A stepper rotor has three magnet groups, each 27 mm long, on one shaft. Where two groups meet, steel cores of opposite polarity face each other, and something must hold them apart so that little flux leaks across. The shaft's seat is 19.96 mm in diameter. The cores are 50 mm across with tooth gaps 1.3 mm deep, work across an air gap of 0.08 mm, and are ground on their rims after the whole row has been glued. The complete row may be 86 mm long at most. The rotor turns at up to 1,000 rpm and gets hot. 40,000 of these are needed a year.

Three groups take 81 mm of the 86 mm, so each of the two gaps can have 2.5 mm at most. I take 2 mm, which is 25 times the working air gap and brings the row to 85 mm.

The spacer must not carry flux. Aluminium 5052-H32 sheet is non-magnetic, stays flat and rigid in the heat, and can be pierced and blanked in one stroke; tumbling removes the burrs that would hold the cores off.

The outside is 47 mm. The cores' tooth roots lie on 47.4 mm, so the ring supports almost the full face below the teeth and stays clear of the grinding wheel. The bore is 20.2 mm, 0.12 mm a side over the shaft, and the ring needs no key because it is glued to both cores.

CAD program (build123d, mm):

```python
"""Separator."""

from build123d import *

SEPARATOR_D, SEPARATOR_T = 47, 2
RING_BORE = 20.2  # of magnets and separators
outer = SEPARATOR_D
bore = RING_BORE
thickness = SEPARATOR_T

with BuildPart() as disc:
    with BuildSketch():
        Circle(outer / 2)
        Circle(bore / 2, mode=Mode.SUBTRACT)
    extrude(amount=thickness)

result = disc.part
```
